A welding robot's swing axis is driven by a motor beside it, through a spur gear pair and a hollow reducer; this is the large gear, on the reducer's input. That input offers a flat face 84 mm across, a 64 mm spigot 5 mm high and six M4 threads on a 74 mm circle, with 23 mm of height from the face to the roof above. The pinion's axis is 81 mm away; it has 23 teeth of module 1.5 and 20° pressure angle, and is 16 mm wide, starting 2 mm below the face. The gear runs in grease at up to 920 rpm, reverses constantly and carries 27 N m at peak; 1,500 are needed a year.

The centre distance settles the teeth: 2 × 81 / 1.5 − 23 = 85, which makes the gear 130.5 mm across. At the 63.75 mm pitch radius, 27 N m is 424 N. On a 12 mm face that bends the teeth with about 424 / (12 × 1.5 × 0.43) = 55 MPa, so strength is ample and wear decides the material. 16MnCr5 is case hardened for constant reversing.

The 12 mm face lies 2 mm inside the pinion at each end, so small height errors do not shorten the contact. The body is a plain disc, turned from hollow bar and hobbed. Six 4.5 mm holes take the M4 screws, whose heads end 16 mm above the face, inside the 23 mm available. The 64 mm bore centres the gear, so it is ground after hardening, which distorts it. The tooth gaps are cut 0.08 mm wide of nominal for backlash.

CAD program (CadQuery, mm):

```python
"""Centre gear."""

import math
import cadquery as cq

LEAD_IN = 0.5
CLEARANCE = {3: 3.4, 4: 4.5, 5: 5.5, 6: 6.6, 8: 9, 10: 11, 12: 13.5, 16: 18}


def polar(radius, angle, centre=(0, 0)):
    return (centre[0] + radius * math.cos(math.radians(angle)), centre[1] + radius * math.sin(math.radians(angle)))


GEAR_MODULE = 1.5
CENTRE_TEETH = 85
BACKLASH = 0.08
CENTRE_GEAR_WIDTH = 12
CENTRE_GEAR_BORE = 64


def tooth_gaps(teeth, width):
    """The gaps of a spur gear with 20 degree involute flanks; a tooth stands on +x."""
    pitch = GEAR_MODULE * teeth / 2
    base, root, over = pitch * math.cos(math.radians(20)), pitch - 1.25 * GEAR_MODULE, pitch + 1.2 * GEAR_MODULE

    def involute(radius):
        angle = math.acos(min(base / radius, 1))
        return math.tan(angle) - angle

    def flank(radius, hand):
        half_gap = math.pi / 2 / teeth + BACKLASH / 2 / pitch - involute(pitch) + involute(radius)
        return polar(radius, hand * math.degrees(half_gap))

    start = max(base, root + 0.3)
    middle = (start + over) / 2
    gap = (
        cq.Workplane("XY")
        .moveTo(root, 0)
        .lineTo(*flank(root, 1))
        .lineTo(*flank(start, 1))
        .threePointArc(flank(middle, 1), flank(over, 1))
        .lineTo(over + 1, 0)
        .lineTo(*flank(over, -1))
        .threePointArc(flank(middle, -1), flank(start, -1))
        .lineTo(*flank(root, -1))
        .close()
        .extrude(width)
        .val()
    )
    return cq.Workplane("XY").polarArray(0, 180 / teeth, 360, teeth).eachpoint(lambda loc: gap.moved(loc))


result = (
    cq.Workplane("XY")
    .circle(GEAR_MODULE * (CENTRE_TEETH + 2) / 2)
    .circle(CENTRE_GEAR_BORE / 2)
    .extrude(CENTRE_GEAR_WIDTH)
    .edges("%CIRCLE")
    .chamfer(LEAD_IN)
    .cut(tooth_gaps(CENTRE_TEETH, CENTRE_GEAR_WIDTH))
    .faces(">Z")
    .workplane(origin=(0, 0, CENTRE_GEAR_WIDTH))
    .polarArray(74 / 2, 0, 360, 6)
    .hole(CLEARANCE[4])
)
```
